Ten times a year we need a cover for the base of a pan-tilt camera that rides on a mast. Datum is the top of the pan plate, on the pan axis. The plate has four M4 threads on a 116 mm circle, 25 degrees off the left-right line. On the same circle at 45 degrees stand four screw heads, 7.6 mm wide and 2.2 mm high, and four M3 heads stand on a 26 mm square round a motor 50 mm behind the axis. Four more M3 heads stand on a 51 mm circle round the axis, and a rubber grommet for a sensor's lead, 9 mm across, sits 35 mm ahead of it. Both belt pulleys, 41 mm wide on the axis and 13 mm at the motor, rise past the cover. A second plate, 168 mm across, lies 45 to 50 mm below the datum, and the cover is fitted from above. Lowered, the mast brings it over a fixed drum whose top is 84 mm below. A cup with a 142 mm foot stands on it.

It is a light shell that carries only a cup. At ten a year it is printed in PETG with 3 mm walls, then sanded and painted.

The roof lies directly on the pan plate, so the four M4 screws clamp plastic against metal. 9 mm holes let the roof sit down over the four outer screw heads, with 0.7 mm all round. A screw can stand 0.25 mm off centre in the plate's 4.5 mm hole, and the roof can shift as far on the four M4 screws that hold it, 0.5 mm together. 8 mm holes would leave only 0.2 mm, and the roof could catch on a head. A slot 108 × 56 mm passes the other screw heads, the grommet, both pulleys and the belt.

The drum is 220 mm across and 83 mm high, open below. Its lower edge draws in to an opening of 173.6 mm, which still passes the 168 mm plate with 2.8 mm all round. Both edges slope 19 mm over 21 mm of height, steep enough to print without support. The rim ends 80 mm under the datum, 4 mm above the fixed drum. At the rear there is a bulge, 76 mm wide. Its flat top and floor do need support: with the drum printed on its roof, the top lies 1 mm off the bed and the floor spans 70 mm.

The model, in OpenSCAD:

```openscad
// Upper drum.
//
// z counts from the ground, with the mast lowered: the brief's datum, the top of the pan plate, is at z = 1457. The rear is toward +y.

$fn = 96;
eps = 0.1;

WALL = 3;  // formed and printed covers
CLEAR_M4 = 4.5;
PAN_BELT = [2, 90, 16, 60];  // pitch, belt teeth, pulley teeth
CROWN_Z = [1377, 1460];
CROWN_D = 220;
CROWN_EDGE = 21;
CROWN_TAIL = [76, 152];
PAN_TOP = CROWN_Z[1] - WALL;

function pitch_radius(belt, teeth) = teeth * belt[0] / (2 * PI);

// The distance between the pulleys at which the belt is taut.
function centres(length, small, large, span, steps = 20) =
    steps == 0 ? span :
    let (slant = asin((large - small) / span))
    centres(length, small, large,
        (length - PI * (large + small) - 2 * slant * PI / 180 * (large - small)) / (2 * cos(slant)),
        steps - 1);

belt_length = PAN_BELT[0] * PAN_BELT[1];
PAN_MOTOR_Y = centres(belt_length, pitch_radius(PAN_BELT, PAN_BELT[2]),
    pitch_radius(PAN_BELT, PAN_BELT[3]), belt_length / 2);

low = CROWN_Z[0];
top = CROWN_Z[1];
r = CROWN_D / 2;
wide = CROWN_TAIL[0];
reach = CROWN_TAIL[1];

function octagon(x0, x1, y0, y1, corner) = [
    [x0 + corner, y0], [x1 - corner, y0], [x1, y0 + corner], [x1, y1 - corner],
    [x1 - corner, y1], [x0 + corner, y1], [x0, y1 - corner], [x0, y0 + corner]
];

module bore(diameter, z0, z1) {
    translate([0, 0, z0])
        cylinder(d = diameter, h = z1 - z0);
}

module belt_way(reach, z0, z1) {
    translate([0, reach / 2 - 20, z0])
        linear_extrude(z1 - z0)
            offset(r = 24)
                square([56 - 48, reach + 40 - 48], center = true);
}

module crown(inset) {
    rotate_extrude($fn = 360)
        polygon([
            [0, low],
            [r - 19 - 1.4 * inset, low],
            [r - inset, low + CROWN_EDGE + inset / 2],
            [r - inset, top - CROWN_EDGE - inset / 2],
            [r - 19 - inset / 2, top - inset],
            [0, top - inset]
        ]);
    // bulge at the rear
    rotate([90, 0, 90])
        translate([0, 0, inset - wide / 2])
            linear_extrude(wide - 2 * inset)
                polygon(octagon(40, reach - inset, low + 1 + inset, top - 1 - inset, 8));
}

difference() {
    crown(0);
    crown(WALL);

    // open underside
    translate([0, 0, low - eps])
        cylinder(r = r - 19 - 1.4 * WALL, h = 2 * eps, $fn = 360);

    belt_way(PAN_MOTOR_Y + 18, PAN_TOP - eps, top + eps);

    // room for heads that stand off centre
    for (x = [-13, 13], y = [-13, 13])
        translate([x, PAN_MOTOR_Y + y, 0])
            bore(9, PAN_TOP - 1, PAN_TOP + 4);
    for (a = [45 : 90 : 315])
        rotate([0, 0, a])
            translate([116 / 2, 0, 0])
                bore(9, PAN_TOP - 1, PAN_TOP + 4);

    // cup screws
    for (a = [25, 205, -25, 155])
        rotate([0, 0, a])
            translate([116 / 2, 0, 0])
                bore(CLEAR_M4, top - WALL - eps, top + WALL);
}
```
